A draw rod opens a coil mandrel by pulling on a sleeve that slides along the spindle. This part joins the rod to the sleeve's front end, which is the datum; outward is positive.

- Sleeve: 180 mm outside, 120 mm bore, with six M10 threads on a 158 mm circle. The first is 10 degrees anticlockwise from the rod's key, seen from the front.
- Rod: 35.9 mm thick, with a shoulder at -18 mm and an M36 nut in front. Its key is 10 mm wide and 22 mm long, from -15.5 to 6.5 mm.
- The rod must not turn under 37 N m from the handwheel.
- The rod pulls inward with up to 28 kN under a 3 t coil of 450 mm bore, the smallest, and pushes outward with up to 14 kN to free a jammed mandrel.
- At full opening the part must stop against the spindle's nose, a ring 120 mm outside with a recess 72 mm wide and 20 mm deep.
- Coils slide on over it, so it stays within 430 mm across.
- 120 a year.

The inward pull is the heavy one, and it presses the part onto the sleeve, so a round plate does the work. It is turned from S355 bar, 222 mm across and 15 mm thick.

Between the nut and the sleeve's bore the plate bends by about 28 kN x (61 - 23)/π = 339 N m. On a line through the rod's bore and two screw holes that is 339,000/(164 x 15²/6) = 55 MPa.

Fifteen millimetres is too short for the 22 mm key, so a boss 70 mm across and 18 mm long stands behind the plate. The keyway runs through both. The boss's end also meets the rod's shoulder, which pushes the plate outward. The six M10 screws then share 14 kN, 2.3 kN each, through 11 mm holes.

At full opening the boss enters the nose's recess with 1 mm all round and 2 mm at the bottom. The plate's flat face therefore makes the stop, on a broad ring, and the boss takes no blow.

The part in CadQuery (millimetres):

```python
"""End plate."""

import cadquery as cq

END_PLATE_D, END_PLATE_T, END_CIRCLE, END_SCREW_ANGLE = 222, 15, 158, 10
ROD_NOSE_D, END_BOSS_D, END_BOSS_L = 36, 70, 18  # the draw rod is keyed in a boss behind the end plate
KEY_WIDTH, KEY_DEPTH = 10, 3.3
LEAD, MOUTH = 1.5, 0.5  # chamfers of the outer edges and of the bore

boss = (
    cq.Workplane("XY")
    .circle(END_BOSS_D / 2)
    .extrude(-END_BOSS_L)
    .faces("<Z")
    .edges()
    .chamfer(LEAD)
)

plate = (
    cq.Workplane("XY")
    .circle(END_PLATE_D / 2)
    .extrude(END_PLATE_T)
    .edges("%CIRCLE")
    .chamfer(LEAD)
    .union(boss)
    .faces(">Z")
    .workplane()
    .hole(ROD_NOSE_D)
    .edges("%CIRCLE")
    .edges(cq.selectors.RadiusNthSelector(0))
    .chamfer(MOUTH)
)

keyway = cq.Workplane("XY", origin=(0, 0, -END_BOSS_L)).box(
    ROD_NOSE_D / 2 + KEY_DEPTH, KEY_WIDTH, END_BOSS_L + END_PLATE_T, centered=(False, True, False)
)

screws = (
    cq.Workplane("XY")
    .polarArray(END_CIRCLE / 2, END_SCREW_ANGLE, 360, 6)
    .circle(11 / 2)
    .extrude(END_PLATE_T)
)

result = plate.cut(keyway).cut(screws)
```
